Job: shut the back of an eight-column transceiver cage and keep its connectors from being pushed out. With every port full, springs press each connector rearward with 27 N, 216 N in all; a module being pushed home adds about 6 N.

Datum: roof's outer face (z toward the board), port mouths (y), mid-width (x), mm.
- Connector backs: y 62.75. Their air ducts end beside the inner walls, 1.8 wide on each side, z 9.2 to 21.2.
- Seven inner walls, pitch 14.25, 0.25 thick. Each has three forked tabs, 1.4 high, at z 7, 15, 23, reaching y 63.65, to be spread.
- Roof and sides 0.25 thick, ending at y 62.5.
- Roof windows 1.5 wide, y 60.1 to 61.8, x 0, ±23.7, ±47.4. The same in the sides (outer faces x ±57.125) at z 5.5 and 18.5.
- Board at z 25.5: plated 1.05 holes at y 62.875, at each column's middle and 4 either side.

It goes on last, from behind. Yearly need: 60,000.

The 216 N is spread over the back, so I hold the cover all over instead of only at its rim. Twenty-one forks pass through slits of 0.35 x 1.5 and are spread behind it. If they took the whole load, each would carry about 10 N. That lets the cover be 0.25 nickel silver, stamped in a progressive die.

The roof lap has five hooks. Closed, they couldn't pass the roof's rear edge, so the lap leaves the die 16 degrees open and is folded shut after fitting. Four side tabs are left flat and then staked into their windows. The corners between the flanges are open, so each folds freely.

Behind every inner wall, two vents of 3.8 x 4.2 span the ends of both neighbouring ducts, with the wall crossing their middle. Twenty-four needle-eye pins, about 1.2 wide, follow the lower edge and are pressed into the board's 1.05 holes.

CAD program (CadQuery, mm):

```python
"""Rear cover. As it is stamped its roof lap stands open; after fitting, the lap is folded shut and the side tabs are staked."""

from math import atan2, cos, sin, tan
import cadquery as cq

T, BEND_R, SLIT, PLAY = 0.25, 0.25, 0.35, 0.05  # sheet, inside radius, slit for a tab, play of a fit
KERF = 0.25  # gap punched round a lanced tab
COLUMNS = 8
PITCH = 14.25
HEIGHT, DEPTH = 25.25, 63
WALL_X = COLUMNS * PITCH / 2
FLANGE_X = WALL_X + T
COLUMN_X = [(i - (COLUMNS - 1) / 2) * PITCH for i in range(COLUMNS)]
PARTITION_X = [x + PITCH / 2 for x in COLUMN_X[:-1]]
TRIO = (-4, 0, 4)  # pins across a column
COVER_VENT, COVER_VENT_Z = (3.8, 4.2), (11.5, 18.5)  # behind each partition, where two housings' ducts end
CAGE_PIN = (2.8, 0.7, 1.2, 0.6)
REAR_TABS, REAR_TAB = (7, 15, 23), (0.9, 1.4)  # a partition's forked tabs through the rear cover
LOCK_W, LOCK_WINDOW, LOCK_PATH = 1.2, 1.9, [(0, 0), (0.35, 0), (1.55, T)]
LAP_LOCK_Y, LAP_LOCK_X, LAP_LOCK_Z = 60.1, [23.7 * i for i in range(-2, 3)], (5.5, 18.5)
LAP_ROOF_Y, LAP_ROOF_W, LAP_SIDE_Y, LAP_SIDE_Z = 58.5, 109, 59.4, (3, 24.7)
CORNER_R = 0.5


def bent(profile, width):
    """A strip with one bend, whose profile has its second corner outside the bend and its fifth inside."""
    strip = cq.Workplane("YZ", origin=(-width / 2, 0, 0)).polyline(profile).close().extrude(width)
    for corner, radius in ((profile[1], BEND_R + T), (profile[4], BEND_R)):
        strip = strip.edges(cq.selectors.NearestToPointSelector((0, *corner))).fillet(radius)
    return strip


SIDE_LOCKS = [
    cq.Location((side * FLANGE_X, LAP_LOCK_Y, z), (0, 1, 0), -90 * side) for side in (-1, 1) for z in LAP_LOCK_Z
]
ROOF_LOCKS = [cq.Location((x, LAP_LOCK_Y, -T / 2)) for x in LAP_LOCK_X]


def locks(flange, places):
    """Tabs of a flange that butt against windows of the shell, staked in."""
    start, (bend, _), (end, rise) = LOCK_PATH
    slope = atan2(rise, end - bend)
    miter = T / 2 * tan(slope / 2)
    dy, dz = T / 2 * sin(slope), T / 2 * cos(slope)
    tab = bent(
        [
            (start[0], -T / 2),
            (bend + miter, -T / 2),
            (end + dy, rise - dz),
            (end - dy, rise + dz),
            (bend - miter, T / 2),
            (start[0], T / 2),
        ],
        LOCK_W,
    )
    window = cq.Workplane("XY").box(LOCK_W + 2 * KERF, LOCK_WINDOW, T, centered=(True, False, True))
    for place in places:
        flange = flange.cut(cq.Workplane(obj=window.val().moved(place)))
        flange = flange.union(cq.Workplane(obj=tab.val().moved(place)))
    return flange


def needle_pin(plane, length, neck, width, eye):
    """A needle-eye pin that stands on the plane's origin. The eye runs on past all that is wider than the hole."""
    foot, belly, tip = 0.2 * length, 0.52 * length, 0.2 * neck
    return (
        plane.moveTo(-neck / 2, 0)
        .lineTo(neck / 2, 0)
        .lineTo(neck / 2, foot)
        .threePointArc((width / 2, belly), (tip, length))
        .lineTo(-tip, length)
        .threePointArc((-width / 2, belly), (-neck / 2, foot))
        .close()
        .moveTo(0, belly)
        .ellipse(eye / 2, belly - foot)
        .extrude(T / 2, both=True)
    )


y, inset = DEPTH - T / 2, T + BEND_R
low, high = LAP_SIDE_Z

roof_lap = bent(
    [(LAP_ROOF_Y, -T), (DEPTH, -T), (DEPTH, inset), (DEPTH - T, inset), (DEPTH - T, 0), (LAP_ROOF_Y, 0)],
    LAP_ROOF_W,
)
roof_lap = locks(roof_lap, ROOF_LOCKS)

side_base = cq.Workplane("XY", origin=(0, LAP_SIDE_Y, low))
side_inside = (
    side_base.box(2 * FLANGE_X - T, DEPTH - T - LAP_SIDE_Y, high - low, centered=(True, False, False))
    .edges("|Z and >Y")
    .fillet(BEND_R)
)
side_laps = (
    side_base.box(2 * FLANGE_X + T, DEPTH - LAP_SIDE_Y, high - low, centered=(True, False, False))
    .edges("|Z and >Y")
    .fillet(BEND_R + T)
    .cut(side_inside)
)
side_laps = locks(side_laps, SIDE_LOCKS)

plate = cq.Workplane("XY", origin=(0, DEPTH - T, inset)).box(
    2 * (FLANGE_X - inset), T, HEIGHT - inset, centered=(True, False, False)
)
cover = plate.union(side_laps).union(roof_lap)

pin = needle_pin(cq.Workplane("XZ", origin=(0, y, HEIGHT)), *CAGE_PIN)
for x in COLUMN_X:
    for dx in TRIO:
        cover = cover.union(pin.translate((x + dx, 0, 0)))

vents = (
    cq.Workplane("XZ", origin=(0, y, 0))
    .pushPoints([(x, z) for x in PARTITION_X for z in COVER_VENT_Z])
    .rect(*COVER_VENT)
    .extrude(T, both=True)
    .edges("|Y")
    .fillet(CORNER_R)
)
slits = (
    cq.Workplane("XZ", origin=(0, y, 0))
    .pushPoints([(x, z) for x in PARTITION_X for z in REAR_TABS])
    .rect(SLIT, REAR_TAB[1] + 2 * PLAY)
    .extrude(T, both=True)
)

result = cover.cut(vents).cut(slits)
```
